In a robot's forearm drive, a motor pinion (36 teeth, module 1, 20°, 10 mm wide) turns the hub of a hollow reducer 48 mm away through this gear. The gear also carries the end of a Ø20 drive tube that runs through it at another speed, in a 20 x 32 x 7 mm ball bearing; the tube is located lengthwise elsewhere. From the hub's end face, away from the reducer, the pinion's teeth lie at -1 to 9 mm and the bearing at 3 to 10 mm. The next gear's hub, Ø34, begins at 11 mm, and its toothed disc, Ø62, at 13 mm. The reducer's hub is Ø54, with six M3 threads on a 44 mm circle. Expect 4 N m at the peak and 3,600 rpm, in oil. Make 400 a year.

Two jobs share 12 mm of length. The centre distance gives 2 x 48 - 36 = 60 teeth, Ø62 over the tips. Tooth force is only 4 / 0.03 = 133 N, but at 11 m/s the teeth must be accurate and hard: 16MnCr5, hobbed, case-hardened, then ground in the bore and on the flanks.

The teeth are 12 mm wide and overlap the pinion by 1 mm at each end. A recess of Ø54 x 2 mm centres the gear on the hub. From the other side a Ø32 seat, 8 mm deep, takes the 7 mm bearing, which has 1 mm before the shoulder, so the tube can find its own place. The six M3 heads are sunk 4 mm, below the face, as the next gear's toothed disc runs 3 mm away. That leaves 6 mm of metal under them and 3 mm between head recess and bearing seat.

CAD program (build123d, mm):

```python
"""A4 gear. Its z runs away from the reducer, whose hub's end face lies at z = 2, on the floor of the recess."""

import math
from typing import NamedTuple
from build123d import *

def facing(way, x=0, y=0, z=0):
    """The plane through a point that looks along an axis; its own x is the piece's x (y where it looks along x)."""
    normal = Vector(*[(way[1] == a) * (1 if way[0] == "+" else -1) for a in "XYZ"])
    return Plane((x, y, z), (0, 1, 0) if way[1] == "X" else (1, 0, 0), normal)


def polar(r, angle):
    return r * math.cos(math.radians(angle)), r * math.sin(math.radians(angle))


def ring(pcd, count, start=None):
    """Places on a bolt circle; they straddle the +x axis unless a start angle is given."""
    return [polar(pcd / 2, (180 / count if start is None else start) + 360 * k / count) for k in range(count)]


PITCH = {3: 0.5, 4: 0.7, 5: 0.8, 6: 1, 8: 1.25, 10: 1.5, 12: 1.75, 16: 2, 20: 2.5}
CLEAR = {3: 3.4, 4: 4.5, 5: 5.5, 6: 6.6, 8: 9, 10: 11, 12: 13.5, 16: 17.5, 20: 22}
CENTRE = ((0, 0),)


class Seat(NamedTuple):
    """A bore or spot face with a flat floor: depth below the plane, cleared to over above it, with a lead-in at the plane; keep is a spigot left standing."""
    plane: Plane
    d: float
    depth: float
    at: tuple = CENTRE
    lead: float = 0
    over: float = 0
    keep: float = 0

    def bodies(self):
        r, k = self.d / 2, self.keep / 2
        mouth = [(r, -self.lead), (r + self.lead, 0), (0, 0)] if self.lead else [(r, self.over), (k, self.over)]
        tool = turned([(k, -self.depth), (r, -self.depth), *mouth])
        return [self.plane.location * Pos(*p) * tool for p in self.at]


class Holes(NamedTuple):
    """Holes from a plane: "drill" or "ream" to depth, "tap" to depth with the pilot three pitches deeper, "nut" tapped right through."""
    plane: Plane
    at: tuple
    d: float
    depth: float
    kind: str = "drill"
    over: float = 0
    fine: float = 0

    @property
    def pitch(self):
        return self.fine or PITCH[self.d]

    @property
    def pilot(self):
        """The drill's diameter, and its depth at full diameter."""
        if self.kind in ("tap", "nut"):
            return round((self.d - self.pitch) * 10 + 0.1) / 10, self.depth + (3 if self.kind == "tap" else 2.5) * self.pitch
        return (self.d - 0.2, self.depth + 1) if self.kind == "ream" else (self.d, self.depth)

    def bodies(self):
        (d, deep), r = self.pilot, self.d / 2
        depth = self.depth + (2 * self.pitch if self.kind == "nut" else 0)
        step = [(d / 2, -depth), (r, -depth)] if d < self.d else []
        tool = turned([(0, -deep - d / 2 * math.tan(math.radians(20))), (d / 2, -deep), *step, (r, self.over), (0, self.over)])
        return [self.plane.location * Pos(*p) * tool for p in self.at]


class Flat(NamedTuple):
    """A milled face or pocket: all that lies above the plane within the corners, up to over."""
    plane: Plane
    corners: list
    over: float

    def bodies(self):
        return [prism(self.corners, 0, self.over, self.plane)]


class Notch(NamedTuple):
    """A mastering notch: a 90 degree groove along the plane's x."""
    plane: Plane
    length: float = 6
    depth: float = 1.5

    def bodies(self):
        half, r = self.length / 2, self.depth + 0.2
        groove = prism([(0, -self.depth), (r, 0.2), (-r, 0.2)], -half, half, Plane.YZ)
        return [self.plane.location * groove.fuse(*(turned([(0, -self.depth), (r, 0.2), (0, 0.2)], facing("+Z", x)) for x in (-half, half)))]


class Round(NamedTuple):
    """A turned piece along z from start: its outside and its bore as steps of (diameter, z at which it ends), with chamfered edges."""
    start: float
    outside: list
    inside: list = ()
    edge: float = 0.5

    @property
    def end(self):
        return self.outside[-1][1]

    def line(self, bore=False):
        """The outside or the bore as (r, z) points."""
        steps, out, way = self.inside if bore else self.outside, [], -1 if bore else 1
        for k, (d, z1) in enumerate(steps):
            z0 = steps[k - 1][1] if k else self.start
            a, b = (min(self.edge, way * (d - steps[j][0]) / 5) if 0 <= j < len(steps) else self.edge for j in (k - 1, k + 1))
            a, b = (min(c, (z1 - z0) * 0.4) for c in (a, b))
            out += [(d / 2 - way * a, z0), (d / 2, z0 + a)] if a > 0 else [(d / 2, z0)]
            out += [(d / 2, z1 - b), (d / 2 - way * b, z1)] if b > 0 else [(d / 2, z1)]
        return out

    def section(self):
        return outline(self.line() + (self.line(True)[::-1] or [(0, self.end), (0, self.start)]), Plane.XZ)


def machine(*cuts):
    """Takes the cuts out of the part that is being built: faces (a plane takes off all above it), flats, seats, holes, notches."""
    for cut in cuts:
        if isinstance(cut, Plane):
            split(bisect_by=cut, keep=Keep.BOTTOM)
    for kind in (Flat, Seat, Holes, Notch):
        tools = [body for cut in cuts if isinstance(cut, kind) for body in cut.bodies()]
        if tools:
            add(tools, mode=Mode.SUBTRACT)


def outline(corners, plane=Plane.XY, radius=0):
    """A sketch through corners (x, y) or (x, y, radius), each rounded to its radius."""
    spots, edges, ends = [Vector(*c[:2]) for c in corners], [], []
    for k, corner in enumerate(corners):
        r, here = corner[2] if len(corner) > 2 else radius, spots[k]
        back, on = (spots[k - 1] - here).normalized(), (spots[(k + 1) % len(spots)] - here).normalized()
        half = math.radians(back.get_angle(on)) / 2
        ends.append((here + back * r / math.tan(half), here + (back + on).normalized() * (r / math.sin(half) - r), here + on * r / math.tan(half)) if r else (here,))
    for k, arc in enumerate(ends):
        edges += [Edge.make_three_point_arc(*arc)] if len(arc) > 1 else []
        edges.append(Edge.make_line(arc[-1], ends[(k + 1) % len(ends)][0]))
    return plane * Face(Wire(edges))


def oblong(x0, x1, y0, y1, r=0):
    return [(x0, y0, r), (x1, y0, r), (x1, y1, r), (x0, y1, r)]


def turned(profile, plane=Plane.XY):
    """A body revolved about the plane's normal from a profile of (r, z) or (r, z, fillet)."""
    with BuildPart() as body:
        revolve(outline(profile, Plane.XZ), Axis.Z)
    return plane * body.part.solid()


def prism(corners, z0, z1, plane=Plane.XY):
    return Solid.extrude(outline(corners, plane.offset(z0)), plane.z_dir * (z1 - z0))


class Reducer(NamedTuple):
    """A hollow reducer: its flange seats on z = 0, the output looks up, the input hub down."""
    od: float
    flange: float
    sunk: float
    screws: tuple  # thread, bolt circle, count
    pilot: float
    depth: float
    nose: float
    nose_z: float
    out: float
    out_z: float
    out_screws: tuple
    bore: float
    hub: float
    hub_z: float
    hub_screws: tuple


class Gear(NamedTuple):
    module: float
    teeth: int
    z0: float
    z1: float
    blank: Round
    key: float = 0
    cuts: tuple = ()


def circle_of(screws):
    return ring(*screws[1:])


def tip(module, teeth):
    return module * (teeth + 2)


KEY_HUB = {3: 1.4, 4: 1.8, 5: 2.3, 6: 2.8}
BACKLASH = {1: 0.05, 1.5: 0.075, 2: 0.09}
A4_UNIT = Reducer(146, 10, 0, (4, 136, 20), 110, 28, 124, 22, 100, 27, (6, 76, 8), 28, 54, -34, (3, 44, 6))
A4_GEAR_HEADS = Seat(facing("+Z", z=12), 6, 4, circle_of(A4_UNIT.hub_screws))
A4_GEAR = Gear(1, 60, 0, 12, Round(0, [(tip(1, 60), 12)], [(A4_UNIT.hub, 2), (29, 4), (32, 12)]), cuts=(Holes(A4_GEAR_HEADS.plane, A4_GEAR_HEADS.at, CLEAR[3], 11), A4_GEAR_HEADS))


def half_tooth(module, teeth, r):
    """Half the angle of a 20 degree involute tooth at radius r, less backlash."""
    base = module * teeth / 2 * math.cos(math.radians(20))
    involute = lambda a: math.tan(a) - a
    return math.degrees((math.pi / 2 - BACKLASH[module] / module) / teeth + involute(math.radians(20)) - involute(math.acos(min(base / r, 1))))


def way(place, x=0, y=0, z=1):
    return [round(v, 6) for v in (place * Pos(x, y, z)).position - place.position]


gear = A4_GEAR

m, z = gear.module, gear.teeth
root, top = m * (z / 2 - 1.25), m * (z / 2 + 1.1)
foot = max(m * z / 2 * math.cos(math.radians(20)), root + 0.3 * m)
flank = [(r, 180 / z - half_tooth(m, z, r)) for r in (foot, (foot + top) / 2, top)]
with BuildPart() as wheel:
    revolve(gear.blank.section(), Axis.Z)
    machine(*gear.cuts)
    if gear.key:
        add(prism(oblong(0, min(gear.blank.inside)[0] / 2 + KEY_HUB[gear.key], -gear.key / 2, gear.key / 2), 0, gear.blank.end), mode=Mode.SUBTRACT)
    with BuildSketch(mode=Mode.PRIVATE) as gap:
        with BuildLine():
            left, right = ([polar(r, side * a) for r, a in flank] for side in (1, -1))
            floor = flank[0][1] - math.degrees(0.15 * m / root)
            ThreePointArc(*left)
            ThreePointArc(*right)
            Line(left[2], right[2])
            Polyline(left[0], polar(root, floor), polar(root, -floor), right[0])
        make_face()
    with Locations((0, 0, gear.z0)), PolarLocations(0, z, 180 / z):
        add(Solid.extrude(gap.face(), (0, 0, gear.z1 - gear.z0)), mode=Mode.SUBTRACT)

result = wheel.part
```
